Please design the inner seal for the slot of a 650 mm long air cylinder. It must hold 8 bar at -10 to 60 °C while the slot spreads by up to 0.2 mm.

Measured down from the axis of the 25 mm bore, the slot's mouth is a 90° vee with its apex at 16.7 mm. Two ridges 4.7 mm apart end at 14.7 mm, and behind them the slot widens to 5.4 mm. The piston seals sweep over this mouth, so the seal has to complete the round bore. At up to 3 m/s, the piston lifts it 5.5 mm inward through a tunnel 11.6 mm wide, over saddles of 25 mm radius; that bow uses up 1.5 mm of length. At each end it is held on two 3 mm studs, 4 and 11 mm beyond the barrel, and may run 16 mm past the barrel. It must stay taut when hot. Quantity: 3,000 a year.

The section never changes, so this is a straight TPU extrusion, cut to length and pierced. TPU bends over the saddles and resists the piston seals' rubbing.

The band is 10.5 mm wide, which passes the 11.6 mm tunnel. Its inner face is hollow at 12.5 mm radius and completes the bore. The edges thin to lips about 0.2 mm thick; air lays them on the vee however far the slot spreads. Two beads, 5.2 mm across, catch behind the 4.7 mm ridges. A groove 2 mm wide and 1.2 mm deep in the back lets them squeeze together as they snap in and out.

I cut it to 677 mm and pierce the 3 mm holes 1.5 mm short of the studs at each end. Drawn onto them, and with the bow's 1.5 mm, it is stretched 4.5 mm in 650, or 0.7%. Warming to 60 °C takes back about 0.5%, so some tension remains.

The model, in CadQuery:

```python
"""Sealing band."""

from math import sqrt
import cadquery as cq

BORE = 25
BARREL_L = 650
SEAT_APEX_Y = -16.7  # the band's seat is a 90 degree vee that runs out into the bore
SLOT_GRIP = 4.7
SLOT_RIDGE_Y = -14.7
BAND_W, BAND_LIP, BAND_BEAD, BAND_BACK_Y = 10.5, 0.2, 5.2, -15.7  # thin lips, which the air lays on the seat however far the slot opens
BAND_GROOVE_W, BAND_GROOVE_DEEP = 2, 1.2  # lets the beads spring past the ridges
BAND_TAIL = 15
BAND_STRETCH = 1.5  # each end is drawn out so far onto its clamp; with the bow's 1.5 that is 0.7 %, and 60 C takes back 0.5 %
BAND_L = BARREL_L + 2 * (BAND_TAIL - BAND_STRETCH)
CLAMP_STUD_D = 3
CLAMP_SCREWS_Z = (4, 11)


def both_sides(half):
    """The corners of an outline that is symmetric about x = 0, from those on the right."""
    return half + [(-x, y) for x, y in reversed(half)]


def band_body():
    edge, neck, bead, groove = BAND_W / 2, SLOT_GRIP / 2, BAND_BEAD / 2, BAND_GROOVE_W / 2
    lip_y = -sqrt((BORE / 2) ** 2 - edge ** 2) - BAND_LIP
    groove_y = BAND_BACK_Y + BAND_GROOVE_DEEP
    corners = both_sides([(edge, -BORE / 4), (edge, lip_y), (neck, SEAT_APEX_Y + neck), (neck, SLOT_RIDGE_Y), (bead, SLOT_RIDGE_Y - 1.5 * (bead - neck)),
                          (bead, BAND_BACK_Y + 0.4), (bead - 0.4, BAND_BACK_Y), (groove, BAND_BACK_Y), (groove, groove_y)])
    bore = cq.Workplane("XY").circle(BORE / 2).extrude(BAND_L / 2, both=True)
    return (
        cq.Workplane("XY")
        .polyline(corners).close()
        .extrude(BAND_L / 2, both=True)
        .edges("|Z")
        .edges(cq.selectors.BoxSelector((-groove - 0.1, groove_y - 0.1, -1), (groove + 0.1, groove_y + 0.1, 1)))
        .fillet(0.6)
        .cut(bore)  # its hollow face completes the bore
    )


BAND_HOLES_Z = [way * (BARREL_L / 2 + z - BAND_STRETCH) for way in (1, -1) for z in CLAMP_SCREWS_Z]

band = (
    band_body()
    .copyWorkplane(cq.Workplane("XZ", origin=(0, BAND_BACK_Y, 0)))
    .pushPoints([(0, z) for z in BAND_HOLES_Z])
    .hole(CLAMP_STUD_D, BORE / 4)
)

result = band
```
